Each end of a sliding lifting beam needs a head that carries a stop buffer and, at the lower end, a gripper; one part for both ends makes 600 a year. Centred on the beam's axis, the beam is 50 x 56 mm with four M8 threads 18 mm deep in its end on a 35 mm square; the gripper takes four M8 on 55 x 80 mm and two 8 mm dowels 80 mm apart on the long centreline, with a 25 mm bundle of hose and cable through the middle; the buffer, 20 mm across on an M6 stud 10 mm long, faces back along the beam 39 mm below the axis. The drive can pull with 810 N, an overrun hits the buffer with an estimated 7 kN, and the gripper's face must turn by a degree about the beam to be squared up.

The hit on the buffer is the hard case, because it tries to peel the block off the beam. Pivoting at the floor of the beam's rack seat, 2 mm below its upper edge, it loads the two lower M8 screws with at most 7 × 65 / (2 × 43.5) = 5.2 kN each, and each has 14 mm of thread in the beam.

The block is 70 x 120 x 35 mm, milled from 6061-T6 and anodised. The buffer's thread and a gripper dowel lie almost back to back; 35 mm leaves over 4 mm between the two drilled holes.

The beam enters a socket 20 mm deep with 1 mm of play all round. Two M10 set screws on each side, 20 mm apart, bear on the beam and turn the block, and the 9 mm screw holes allow about a degree. The M8 heads sit in counterbores 9 mm deep, so the gripper sits flat. A 28 mm bore passes the bundle.

The part in CadQuery (millimetres):

```python
"""End block. The socket for the beam opens at z = 0; the tool face is on top. The beam's axis is z, and what the brief calls below is -y."""

from math import radians, tan
import cadquery as cq

PITCH = {3: 0.5, 4: 0.7, 5: 0.8, 6: 1, 8: 1.25, 10: 1.5}
TAP_DRILL = {3: 2.5, 4: 3.3, 5: 4.2, 6: 5, 8: 6.8, 10: 8.5}
CLEARANCE = {3: 3.4, 4: 4.5, 5: 5.5, 6: 6.6, 8: 9}
DRILL_POINT = 118
TAP_RUN_OUT = 2  # pitches of drilled hole under a blind thread
REAM_RUN_OUT = 0.5
REAM_STOCK = 0.2
LEAD_IN = 0.5
BEAM_W = 50
BEAM_H = 56
SPARE_THREAD = 4
SPARE_DEEP = 8
END_W = 70
END_H = 120
END_T = 35
END_EDGE = 1
END_BORE = 28
SOCKET_DEEP = 20
SOCKET_PLAY = 1
SOCKET_R = 5.5
END_SCREW = (8, 20)
END_SCREW_SPAN = 35
END_SINK = (17.5, 9)
TOOL_HOLES = (55, 80)
TOOL_THREAD = 8
TOOL_THREAD_DEEP = 16
TOOL_DOWEL = 8
TOOL_DOWEL_DEEP = 12
END_SPARE_AT = (0, 50)
TRIM_SCREW = (10, 10)  # opposed pairs bear on the beam and turn the tool face by a degree either way
TRIM_SPAN = 20
BUFFER_STUD = (6, 10)
BUFFER_THREAD_DEEP = 12
BUFFER_AT = (0, -39)

TOOL_DOWELS = [(0, side * TOOL_HOLES[1] / 2) for side in (-1, 1)]


def point_length(d):
    return d / 2 / tan(radians(DRILL_POINT / 2))


def turned(outline):
    """A solid of revolution about z, from (radius, height) corners."""
    return cq.Workplane("XZ").polyline(outline).close().revolve(360, (0, 0, 0), (0, 1, 0))


def blind_hole(d, deep, drill, drilled, lead_in=0):
    mouth = [(d / 2 + lead_in, 0), (d / 2, -lead_in)] if lead_in else [(d / 2, 0)]
    return turned([(0, 0), *mouth, (d / 2, -deep), (drill / 2, -deep), (drill / 2, -drilled), (0, -drilled - point_length(drill))])


def tapped_hole(d, deep):
    return blind_hole(d, deep, TAP_DRILL[d], deep + TAP_RUN_OUT * PITCH[d])


def dowel_hole(d, deep):
    return blind_hole(d, deep, d - REAM_STOCK, deep + REAM_RUN_OUT, LEAD_IN)


def from_below(hole, at):
    """A hole turned over, to open at z = 0."""
    return hole.rotate((0, 0, 0), (1, 0, 0), 180).translate((*at, 0))


socket_w = BEAM_W + 2 * SOCKET_PLAY
socket_h = BEAM_H + 2 * SOCKET_PLAY
socket = (
    cq.Workplane("XY")
    .box(socket_w, socket_h, SOCKET_DEEP, centered=(True, True, False))
    .edges("|Z")
    .fillet(SOCKET_R)
)
socket_mouth = cq.selectors.BoxSelector(
    (-socket_w / 2 - 1, -socket_h / 2 - 1, -1), (socket_w / 2 + 1, socket_h / 2 + 1, 1)
)

tool_thread = tapped_hole(TOOL_THREAD, TOOL_THREAD_DEEP).val()
tool_dowel = dowel_hole(TOOL_DOWEL, TOOL_DOWEL_DEEP).val()

trim_holes = (
    cq.Workplane("YZ")
    .pushPoints([(side * TRIM_SPAN / 2, SOCKET_DEEP / 2) for side in (-1, 1)])
    .circle(TRIM_SCREW[0] / 2)
    .extrude(END_W, both=True)
)

block = (
    cq.Workplane("XY")
    .box(END_W, END_H, END_T, centered=(True, True, False))
    .edges("|Z")
    .chamfer(END_EDGE)
    .faces("|Z")
    .edges()
    .chamfer(END_EDGE)
    .cut(socket)
    .faces("<Z")
    .edges(socket_mouth)
    .chamfer(LEAD_IN)
)

block = (
    block.faces(">Z")
    .workplane(origin=(0, 0, END_T))
    .cskHole(END_BORE, END_BORE + 2 * LEAD_IN, 90)
    .rarray(END_SCREW_SPAN, END_SCREW_SPAN, 2, 2)
    .cboreHole(CLEARANCE[END_SCREW[0]], *END_SINK)
    .rarray(*TOOL_HOLES, 2, 2)
    .cutEach(lambda loc: tool_thread.moved(loc), useLocalCoords=True)
    .pushPoints(TOOL_DOWELS)
    .cutEach(lambda loc: tool_dowel.moved(loc), useLocalCoords=True)
)

result = (
    block.cut(from_below(tapped_hole(BUFFER_STUD[0], BUFFER_THREAD_DEEP), BUFFER_AT))
    .cut(from_below(tapped_hole(SPARE_THREAD, SPARE_DEEP), END_SPARE_AT))
    .cut(trim_holes)
)
```
